This part closes the front of a servo motor and bolts it to the machine. Depths run rearward from the mounting face.
- Machine: pilot 63.5 mm, 3.18 mm proud; four 8.74 mm holes on 127 mm and four 5/16-18 threads on 82.55 mm, all on the diagonals.
- Shell tube: 111 mm outside, 103 mm bore, starting at 16 mm. A 3 mm dowel at 23.4 mm stands 1.6 mm into the bore at the bottom and sets the angle.
- Bearing: 47 × 14 mm, front face at 11 mm, clamped from behind with 0.25 mm nip by a plate on three M4 screws on 70 mm.
- Lip seal 35 × 7 mm, pressed in from the front; the retaining ring for a 20 mm shaft passes through the same opening.
- Four M6 rods at ±32.8, ±49.5 mm pull 3.3 kN each, and up to about 6.4 kN when the motor is hot. Their washers seat at 7 mm; the 10 mm heads stay below the face.
- Bearing load 481 N, torque 10.8 N m.
- IP65; 125 mm square at most; 1,500 a year.

One piece has to line up pilot, bearing and shell, so I cast the shape and turn the fits. Gravity die casting in A356 suits 1,500 a year; the outside has 1° of draft, and the end faces carry 2 mm of stock.

The plate is 111.3 mm square and 14.2 mm thick. Open-sided notches 7 mm deep sink the rod heads and leave 7.2 mm beneath them. The 102.95 mm spigot has an O-ring groove, with a 3.2 mm slot for the dowel inboard of it, so the slot doesn't break the seal.

The bearing seat ends at 24.75 mm, which gives the 0.25 mm nip. In front of it a 32 mm throat lets the retaining ring through and leaves a shoulder behind the seal's 35 mm bore. Three cored pockets, placed between the screw holes, take out metal and leave about 7 mm round the bearing.

CAD program (CadQuery, mm):

```python
"""Front flange."""

import math
import cadquery as cq

FRAME = 111.3
COLLAR_D = 110.3
DRAFT = 1
CORE_DRAFT = 2
CAST_R, BLEND_R, BLEND_SINK = 3, 1.5, 0.03
STOCK = 2
LEAD_IN, THREAD_MOUTH = 0.5, 0.3
SPIGOT_L = 9
SPIGOT_PLAY = 0.05
GROOVE_W = 2.7
GROOVE_DEPTH = 1.55
GROOVE_GAP = 2
THREADS = {3: (0.5, 2.5, 3.4), 4: (0.7, 3.3, 4.5), 5: (0.8, 4.2, 5.5), 6: (1.0, 5.0, 6.6)}
FLANGE_T, FLANGE_CORNER_R, FLANGE_EDGE_R = 14.2, 5, 1.5
FLANGE_PARTING = FLANGE_T - FLANGE_EDGE_R - 0.2
PILOT_D, PILOT_H = 63.46, 3.18
MOUNT_HOLE_D, MOUNT_CIRCLE = 8.74, 127
FACE_THREAD_D = 7.94
FACE_DRILL = 6.55
FACE_THREAD_L = 9.7
FACE_DRILL_L = 14
FACE_CIRCLE = 82.55
NOTCH_W, NOTCH_DEPTH = 14, 7
SEAL_D = 35
SEAL_DEPTH = 8
FLANGE_THROAT_D, FLANGE_RELIEF_D, FLANGE_RELIEF_X = 32, 41, 7
POCKET_CIRCLE, POCKET_W, POCKET_FLOOR_X = 76, 15, 9
POCKET_ARCS = [(-7, 29), (158, 29), (248, 44)]  # start and sweep, between the bosses
SHELL_X = 16
SHELL_BORE, SHELL_FRONT_BORE = 104, 103
ROD_SPAN, ROD_RISE = 65.6, 99
ROD_THREAD = 6
DOWEL_SLOT_W = 3.2
DOWEL_SLOT_R = 44
DOWEL_SLOT_FLOOR = 5.6
KEEPER_TAP_L = 9
FRONT_BEARING, FRONT_BEARING_X = (20, 47, 14, 28.6), 11
KEEPER_X = FRONT_BEARING_X + FRONT_BEARING[2]
KEEPER_CIRCLE = 70
KEEPER_NIP = 0.25


def polar(r, angle):
    return r * math.cos(math.radians(angle)), r * math.sin(math.radians(angle))


def slope(length, angle=DRAFT):
    return length * math.tan(math.radians(angle))


def round_piece(points):
    """A round piece about Z, from the corners of its half section: (r, z), (r, z, "C", chamfer) or (r, z, "R", radius)."""
    section = cq.Sketch().polygon([p[:2] for p in points + points[:1]])
    for r, z, *edge in points:
        if edge:
            section.reset().vertices(cq.selectors.NearestToPointSelector((r, z, 0)))
            section = section.chamfer(edge[1]) if edge[0] == "C" else section.fillet(edge[1])
    return cq.Workplane("XZ").placeSketch(section.reset()).revolve(360, (0, 0, 0), (0, 1, 0))


def ring(bore, d, z0, z1):
    return round_piece([(bore / 2, z0), (d / 2, z0), (d / 2, z1), (bore / 2, z1)])


def cast_collar(d, face, end, parting):
    """A drafted round collar, d across where it rises from a face of the square frame. Its root fillet runs out just inside the frame's sides."""
    r = d / 2
    root, sunk = face - BLEND_SINK, face - BLEND_R
    collar = round_piece([(0, sunk), (r + 2 * BLEND_R, sunk), (r + BLEND_R + 0.2, root), (r, root, "R", BLEND_R), (r - slope(end - root), end), (0, end)])
    sides = (
        cq.Workplane("XY", origin=(0, 0, parting))
        .rect(FRAME - 2 * BLEND_SINK, FRAME - 2 * BLEND_SINK)
        .extrude(end + 1 - parting, taper=DRAFT)
    )
    return collar.intersect(sides)


def blind_hole(drill, depth, thread, thread_l, tip=140, mouth=THREAD_MOUTH):
    """A drilled hole from z = 0 downward, with its point, and its thread at the major diameter."""
    hole = round_piece([(0, 0), (drill / 2, 0), (drill / 2, -depth), (0, -depth - slope(drill / 2, 90 - tip / 2))])
    return hole.union(round_piece([(0, 0), (thread / 2 + mouth, 0), (thread / 2, -mouth), (thread / 2, -thread_l), (0, -thread_l)]))


def drill_depth(size, thread_l):
    return thread_l + 3 * THREADS[size][0]


def tapped_hole(size, thread_l):
    return blind_hole(THREADS[size][1], drill_depth(size, thread_l), size, thread_l)


def square_pattern(width, height):
    return [(a * width / 2, b * height / 2) for a, b in ((1, 1), (-1, 1), (-1, -1), (1, -1))]


ROD_HOLES = square_pattern(ROD_SPAN, ROD_RISE)
MOUNT_HOLES = [polar(MOUNT_CIRCLE / 2, 45 + 90 * k) for k in range(4)]
FACE_HOLES = [polar(FACE_CIRCLE / 2, 45 + 90 * k) for k in range(4)]
KEEPER_HOLES = [polar(KEEPER_CIRCLE / 2, 90 + 120 * k) for k in range(3)]
FRONT_SPIGOT_D = SHELL_FRONT_BORE - SPIGOT_PLAY
FLANGE_END = KEEPER_X - KEEPER_NIP
FRONT_GROOVE_X = SHELL_X + GROOVE_GAP
FLANGE_FACE = [(PILOT_D / 2, -PILOT_H, "C", LEAD_IN), (PILOT_D / 2, 0), (FRAME * 0.72, 0), (FRAME * 0.72, SHELL_X)]
FLANGE_SPIGOT = [(FRONT_SPIGOT_D / 2, SHELL_X), (FRONT_SPIGOT_D / 2, FLANGE_END, "C", 0.8)]
FLANGE_BEARING_BORE = [(FRONT_BEARING[1] / 2, FLANGE_END, "C", LEAD_IN), (FRONT_BEARING[1] / 2, FRONT_BEARING_X),
                       (FLANGE_RELIEF_D / 2, FRONT_BEARING_X), (FLANGE_RELIEF_D / 2, FLANGE_RELIEF_X), (FLANGE_THROAT_D / 2, FLANGE_RELIEF_X)]
FLANGE_SEAL_BORE = [(FLANGE_THROAT_D / 2, SEAL_DEPTH - PILOT_H), (SEAL_D / 2, SEAL_DEPTH - PILOT_H), (SEAL_D / 2, -PILOT_H, "C", 0.8)]


def gland(spigot_d, z):
    """An O-ring groove in a spigot, from z to the rear."""
    return ring(spigot_d - 2 * GROOVE_DEPTH, spigot_d + 1, z, z + GROOVE_W)


def dowel_slot(floor):
    """The slot in a spigot's tip that takes the shell's dowel, inboard of the O-ring."""
    length = 2 * (SHELL_BORE / 2 - DOWEL_SLOT_R) + DOWEL_SLOT_W
    return (
        cq.Workplane("XY", origin=(0, 0, floor))
        .center(0, -SHELL_BORE / 2)
        .slot2D(length, DOWEL_SLOT_W, 90)
        .extrude(SPIGOT_L)
    )


def arc_slot(z, start, sweep, width):
    """The outline of a curved slot on the pocket circle, at height z."""
    r, end, middle = POCKET_CIRCLE / 2, start + sweep, start + sweep / 2
    inner, outer = r - width / 2, r + width / 2
    (x0, y0), (dx0, dy0) = polar(r, start), polar(width / 2, start - 90)
    (x1, y1), (dx1, dy1) = polar(r, end), polar(width / 2, end + 90)
    return (
        cq.Workplane("XY", origin=(0, 0, z))
        .moveTo(*polar(outer, start))
        .threePointArc(polar(outer, middle), polar(outer, end))
        .threePointArc((x1 + dx1, y1 + dy1), polar(inner, end))
        .threePointArc(polar(inner, middle), polar(inner, start))
        .threePointArc((x0 + dx0, y0 + dy0), polar(outer, start))
        .close()
        .val()
    )


def pocket(start, sweep, top):
    """A drafted pocket between the bosses, with a filleted floor."""
    floor_w = POCKET_W - 2 * slope(top - POCKET_FLOOR_X, CORE_DRAFT)
    outlines = [arc_slot(POCKET_FLOOR_X, start, sweep, floor_w), arc_slot(top, start, sweep, POCKET_W)]
    return cq.Workplane(obj=cq.Solid.makeLoft(outlines, True)).faces("<Z").edges().fillet(CAST_R)


def flange_casting():
    """The flange as poured, with stock on both faces and the spigot. The hub is cored from the front only, and is fed by a riser on its axis."""
    front, back = -PILOT_H - STOCK, FLANGE_END + STOCK
    throat, pilot = FLANGE_THROAT_D / 2 - STOCK, PILOT_D / 2 + STOCK
    plate = cq.Sketch().rect(FRAME, FRAME).vertices().fillet(FLANGE_CORNER_R).reset()
    parting = cq.Workplane("XY", origin=(0, 0, FLANGE_PARTING))
    casting = (
        parting.placeSketch(plate)
        .extrude(FLANGE_T - FLANGE_PARTING, taper=DRAFT)
        .faces(">Z")
        .edges()
        .fillet(FLANGE_EDGE_R)
    )
    casting = casting.union(parting.placeSketch(plate).extrude(-FLANGE_PARTING - STOCK, taper=DRAFT))
    casting = casting.union(cast_collar(COLLAR_D, FLANGE_T, back, FLANGE_PARTING))
    casting = casting.union(round_piece([(0, front), (pilot, front), (pilot + CAST_R, -STOCK), (0, -STOCK)]))
    casting = casting.cut(round_piece([(0, front), (throat, front), (throat - slope(FRONT_BEARING_X - front, CORE_DRAFT), FRONT_BEARING_X, "R", CAST_R), (0, FRONT_BEARING_X)]))
    for start, sweep in POCKET_ARCS:
        casting = casting.cut(pocket(start, sweep, back))
    return casting


turned = FLANGE_FACE + FLANGE_SPIGOT + FLANGE_BEARING_BORE + FLANGE_SEAL_BORE
flange = flange_casting().intersect(round_piece(turned))
flange = flange.cut(gland(FRONT_SPIGOT_D, FRONT_GROOVE_X))
flange = flange.cut(dowel_slot(SHELL_X + DOWEL_SLOT_FLOOR))

notches = (
    cq.Workplane("XY")
    .pushPoints([(x, y + math.copysign(NOTCH_W / 2, y)) for x, y in ROD_HOLES])
    .slot2D(2 * NOTCH_W, NOTCH_W, 90)
    .extrude(NOTCH_DEPTH)
)
flange = flange.cut(notches)
flange = flange.cut(cq.Workplane("XY").pushPoints(ROD_HOLES).circle(THREADS[ROD_THREAD][2] / 2).extrude(FRAME, both=True))
flange = flange.cut(cq.Workplane("XY").pushPoints(MOUNT_HOLES).circle(MOUNT_HOLE_D / 2).extrude(FRAME, both=True))

face_hole = blind_hole(FACE_DRILL, FACE_DRILL_L, FACE_THREAD_D, FACE_THREAD_L).rotate((0, 0, 0), (1, 0, 0), 180)
for x, y in FACE_HOLES:
    flange = flange.cut(face_hole.translate((x, y, 0)))

keeper_hole = tapped_hole(4, KEEPER_TAP_L)
for x, y in KEEPER_HOLES:
    flange = flange.cut(keeper_hole.translate((x, y, FLANGE_END)))

result = flange
```
